Two of these discs work side by side in a robot reducer, half a turn out of step, so we need 40,000 a year. Each rolls inside forty 5.998 mm pins on a 128 circle and must fall back one lobe per swing, at a ratio of 40 to the carrier.

All positions are from the disc's centre. Two eccentrics at x = ±36 swing it by 1.3, each through sixteen 5 mm rollers on a 26 mm track. Two posts pass through it at ±y, radii 23 to 50, 80° wide, with corners of 6; they do not swing. A 22.5 mm pinion must pass the middle. The pair has 22 mm of width between hardened washers.

Each disc carries 206 N m, and 1,029 in a shock. Play at the output must stay under 1 arcmin in all. We have no profile grinder.

Forty pins and one lobe per swing give 39 lobes. As 39 is odd, the same disc turned half round is its own partner, so one part number does.

Rollers and pins run directly on it, so it is forged in 16MnCr5 and carburised. The faces and the 36 mm bores are ground first, then the lobe flanks from the bores, in straight strokes. The wheel cannot reach the hollow roots, so they are milled 0.5 deeper, and each flank ends in a straight foot 0.6 long.

At 10.9 wide, two discs leave 0.2 of end float. The windows stand 2 off the posts, which leaves 0.7 at full swing. The 26 mm middle bore still passes the pinion when it is 1.3 off centre. About 5 mm of rim remains outside each crank bore.

Four 6.6 holes clamp the disc for cutting the lobes, and one 4 mm hole takes the assembly fixture's dowel.

The model, in CadQuery:

```python
"""Cycloid disc."""

import math
import cadquery as cq

LEAD_IN = 0.5
SMALL_EDGE = 0.3
PINS, PIN_CIRCLE, THROW = 40, 128, 1.3
LOBES = PINS - 1
GROOVE_D = 6
PIN_PLAY = 0.002  # the pins are sorted in steps of 0.001, to 0.004 under, to suit the case and its discs
PIN_D = GROOVE_D - PIN_PLAY
RING_Z = 11  # half the width of the pin ring
DISC_W = RING_Z - 0.1
LOBE_SHIFT, FLANK_GAP = 0.02, 0.001  # the lobes are ground for a smaller pin on a smaller circle, which leaves 0.009 at the tips
FLANK_START, FOOT_L = 36, 0.6  # below this crank angle the hollow flank is ground as a straight foot, which reaches past the pins' path
ROOT_RELIEF = 0.5  # the roots between the feet are milled deeper, for the wheel to run out
SHORTENING = 2 * THROW * PINS / PIN_CIRCLE
LOBE_CIRCLE_R = PIN_CIRCLE / 2 - LOBE_SHIFT
LOBE_PIN_R = PIN_D / 2 - LOBE_SHIFT * math.sqrt(1 - SHORTENING ** 2) + FLANK_GAP
CENTRE_BORE = 26
WINDOW_ROOM = THROW + 0.7  # round each post
CLAMP_HOLE_D, CLAMP_HOLE_R, CLAMP_HOLE_ANGLE = 6.6, 50, 33  # hold the disc while its lobes are cut
TIMING_HOLE_D, TIMING_HOLE_R, TIMING_HOLE_ANGLE = 4, 53, 45  # takes the fixture's dowel, which clocks the two discs half a turn apart
MODULE = 1.5
GEAR_TEETH = 36
PINION_TEETH = 12
CRANK_X = MODULE * (GEAR_TEETH + PINION_TEETH) / 2
POST_INNER_R, POST_OUTER_R, POST_HALF_ANGLE, POST_CORNER_R = 23, 50, 40, 6
ECCENTRIC_D = 26
ROLLER_D = 5
DISC_BORE = ECCENTRIC_D + 2 * ROLLER_D  # the rollers are sorted to run in it without play


def polar(radius, angle):
    return radius * math.cos(math.radians(angle)), radius * math.sin(math.radians(angle))


SIDES = (1, -1)
CRANK_SPOTS = [(side * CRANK_X, 0) for side in SIDES]
CLAMP_SPOTS = [polar(CLAMP_HOLE_R, half + side * CLAMP_HOLE_ANGLE) for half in (0, 180) for side in SIDES]
TIMING_SPOT = polar(TIMING_HOLE_R, TIMING_HOLE_ANGLE)


def through_hole(d, low, high, edge):
    """A bore with a lead-in at both mouths."""
    r = d / 2
    return (
        cq.Workplane("XZ")
        .polyline([(0, low), (r + edge, low), (r, low + edge), (r, high - edge), (r + edge, high), (0, high)])
        .close()
        .revolve(360, (0, 0), (0, 1))
    )


def lobe_point(phase, offset=0):
    """The shortened epicycloid, moved in by the pin's radius less offset. phase is the crank's angle: 0 is the root on +y, 180 the next tip."""
    t = math.radians(phase) / LOBES
    x, y = LOBE_CIRCLE_R * math.cos(t) - THROW * math.cos(PINS * t), LOBE_CIRCLE_R * math.sin(t) - THROW * math.sin(PINS * t)
    nx, ny = LOBE_CIRCLE_R * math.cos(t) - PINS * THROW * math.cos(PINS * t), LOBE_CIRCLE_R * math.sin(t) - PINS * THROW * math.sin(PINS * t)
    inward = (LOBE_PIN_R - offset) / math.hypot(nx, ny)
    return -(y - inward * ny), x - inward * nx


def foot_points(side, offset=0):
    """Top and bottom of the straight foot that runs on, tangent, from the flank on that side of the root on +y."""
    (x, y), (out_x, out_y) = (lobe_point(side * FLANK_START, offset + out) for out in (0, 1))
    return (x, y), (x + side * FOOT_L * (out_y - y), y - side * FOOT_L * (out_x - x))


def root_points():
    """Both ends and the bottom of the relieved root on +y."""
    return foot_points(-1)[1], lobe_point(0, -ROOT_RELIEF), foot_points(1)[1]


def post_outline(room=0):
    """The post on +y, or with room its window in a disc."""
    start, end = 90 - POST_HALF_ANGLE, 90 + POST_HALF_ANGLE
    outline = (
        cq.Workplane("XY")
        .moveTo(*polar(POST_INNER_R, start))
        .lineTo(*polar(POST_OUTER_R, start))
        .threePointArc((0, POST_OUTER_R), polar(POST_OUTER_R, end))
        .lineTo(*polar(POST_INNER_R, end))
        .threePointArc((0, POST_INNER_R), polar(POST_INNER_R, start))
        .close()
        .val()
    )
    outline = outline.fillet2D(POST_CORNER_R, outline.Vertices())
    return outline.offset2D(room)[0] if room else outline


# one root with its feet and the lobe that follows
root_start, root_bottom, root_end = root_points()
pitch = (
    cq.Workplane("XY")
    .moveTo(*foot_points(-1)[0])
    .lineTo(*root_start)
    .threePointArc(root_bottom, root_end)
    .lineTo(*foot_points(1)[0])
    .spline([lobe_point(phase) for phase in range(FLANK_START, 361 - FLANK_START, 360 // PINS)])
    .wire()
    .val()
)
rim = cq.Wire.assembleEdges(
    [
        edge.rotate(cq.Vector(0, 0, 0), cq.Vector(0, 0, 1), k * 360 / LOBES)
        for k in range(LOBES)
        for edge in pitch.Edges()
    ]
)

disc = (
    cq.Workplane("XY")
    .add(rim)
    .toPending()
    .extrude(DISC_W / 2)
    .faces(">Z")
    .edges()
    .chamfer(SMALL_EDGE)
    .mirror("XY", union=True)
)

window = cq.Workplane("XY").add(post_outline(WINDOW_ROOM)).toPending().extrude(DISC_W / 2, both=True)
clamp_holes = cq.Workplane("XY").pushPoints(CLAMP_SPOTS).circle(CLAMP_HOLE_D / 2).extrude(DISC_W / 2, both=True)
timing_hole = cq.Workplane("XY").pushPoints([TIMING_SPOT]).circle(TIMING_HOLE_D / 2).extrude(DISC_W / 2, both=True)
disc = (
    disc.cut(window)
    .cut(window.rotate((0, 0, 0), (0, 0, 1), 180))
    .cut(clamp_holes)
    .cut(timing_hole)
    .cut(through_hole(CENTRE_BORE, -DISC_W / 2, DISC_W / 2, LEAD_IN))
)
for x, y in CRANK_SPOTS:
    disc = disc.cut(through_hole(DISC_BORE, -DISC_W / 2, DISC_W / 2, SMALL_EDGE).translate((x, y, 0)))

result = disc
```
